- Two of these hang a hot tailpipe beside an oil tank, from the tank's lid.
- Tank side: a flat pad, 36 square, with an M8 thread in its middle. Datum: the pad's top, at the thread.
- Pipe side: stainless tube, 38.1 diameter, running level. Its axis is 85 to the side and 84.7 below the datum.
- The pipe is wrapped against heat, except for a gap 40 long at each hanger.
- Pipe, wrap and bellows weigh about 2 kg together. Allow for shaking at 10 g.
- Exhaust heat, damp and road salt.
- 80 a year.

An angle folded from one strip reaches out from the pad and down to the pipe. Stainless 304 is chosen because it is welded to a stainless pipe and must survive heat and salt without paint.

The strip is 30 wide, so it fits the gap in the wrap, and 4.76 thick. Half the shaken load is 98 N, at 85 mm from the bolt. That gives 8.3 N m on the 79 mm³ left beside the bolt's hole, or 105 MPa.

The upright leg is centred over the pipe's axis and ends 65.7 below the pad, exactly on top of the tube. It therefore meets the pipe edge-on and can be welded along both sides. The bend has an inside radius of 10. A 9 mm hole takes the M8 bolt, with 18 of strip behind it to sit on the pad.

The part in CadQuery (millimetres):

```python
"""Pipe hanger. Two of them, welded on the tailpipe, hang it from the oil tank's lid."""

import cadquery as cq

T5 = 4.76
T13 = 12.7
BEND_R = {T5: 10}
CLEAR = {8: 9}
PAD = 36  # width of the square tapped pad on the tank's lid
SILENCER = (535, 700)
TAILPIPE_Y = 300
TAILPIPE_D = 38.1
HANGER_Y, HANGER_W = 215, 30
TANK_Z = (570, 772)

reach, drop = TAILPIPE_Y - HANGER_Y + T5 / 2, TANK_Z[1] + T13 - SILENCER[1] - TAILPIPE_D / 2
inside, radius = reach - T5, BEND_R[T5]

part = (
    cq.Workplane("XZ")
    .moveTo(-PAD / 2, 0)
    .lineTo(inside - radius, 0)
    .tangentArcPoint((inside, -radius), relative=False)
    .lineTo(inside, -drop)
    .lineTo(reach, -drop)
    .lineTo(reach, -radius)
    .tangentArcPoint((inside - radius, T5), relative=False)
    .lineTo(-PAD / 2, T5)
    .close()
    .extrude(HANGER_W / 2, both=True)
)

result = part.cut(cq.Workplane("XY").circle(CLEAR[8] / 2).extrude(15, both=True))
```
